Two small microphones listen from the front of a toy robot, and each needs a bright cover that lets sound in and keeps fingers and pencil tips out. The cover goes into a round seat 5.1 mm across, whose floor lies 0.8 mm below the belly's surface. The seat is cut into a sloping scoop, so its wall is only about 0.14 mm high on one side and 0.7 mm on the other. Behind the seat's floor is a bore of 4.05 mm, with the microphone about 0.3 mm below. The cover should lie well below the belly's surface, and its shine must survive handling without flaking. There is no load beyond a poke. The yearly quantity is 40,000.

Nickel silver is bright all through, so it needs no plating that could flake. I pierce and blank the disc from 0.3 mm strip, 5 mm across, which keeps its face 0.5 mm below the belly's surface. On the seat's low side its edge still stands about 0.16 mm out of the scoop, where a finger can reach it. Blanking and piercing leave burrs, which could scratch it, so I have the discs tumbled smooth before they are glued in, with media too large to lodge in the holes. This takes off the burrs and rounds the rim to a radius of about 0.05 mm.

The seat's floor is a ring only about 0.5 mm wide, and the glue has to stay on it. So the holes keep to the middle 4.05 mm, over the bore. There are nineteen, of 0.45 mm, in a hexagonal pattern at 0.9 mm pitch. A hole is one and a half times the strip's thickness, which a punch stands, and as much metal is left between holes. Together they open 3 mm2 to the microphone and are too small for a pencil tip.

The model, in build123d:

```python
"""Grille."""

import math
from build123d import *

GRILLE_D = 5
GRILLE_T = 0.3
GRILLE_EDGE = 0.05  # the rim's radius after tumbling, which also takes off the burrs
GRILLE_HOLE, GRILLE_PITCH = 0.45, 0.9


def circles(d, places=((0, 0),)):
    with BuildSketch() as sketch:
        with Locations(*places):
            Circle(d / 2)
    return sketch.sketch


def boss(sketch, start, end, taper=0, on=Plane.XY, mode=Mode.ADD):
    """Extrudes a sketch between two heights over a plane; with a taper it narrows from start to end."""
    if not taper:
        extrude(on.offset(start) * sketch, end - start, dir=on.z_dir, mode=mode)
        return
    base = Plane(on.offset(start).origin, on.x_dir, on.z_dir * math.copysign(1, end - start))
    prisms = [Solid.extrude(face, on.z_dir * (end - start)) for face in (on.offset(start) * sketch).faces()]
    add([prism.draft([face for face in prism.faces() if abs(face.normal_at().dot(on.z_dir)) < 0.5], base, taper) for prism in prisms], mode=mode)


def pocket(sketch, start, end, taper=0, on=Plane.XY):
    boss(sketch, start, end, taper, on, Mode.SUBTRACT)


def grille_holes():
    return [(GRILLE_PITCH * (i + j / 2), GRILLE_PITCH * j * math.sqrt(3) / 2) for i in range(-2, 3) for j in range(-2, 3) if abs(i + j) < 3]


with BuildPart() as grille:
    boss(circles(GRILLE_D), 0, GRILLE_T)
    fillet(grille.edges().filter_by(GeomType.CIRCLE), GRILLE_EDGE)
    pocket(circles(GRILLE_HOLE, grille_holes()), 0, GRILLE_T)

result = grille.part
```
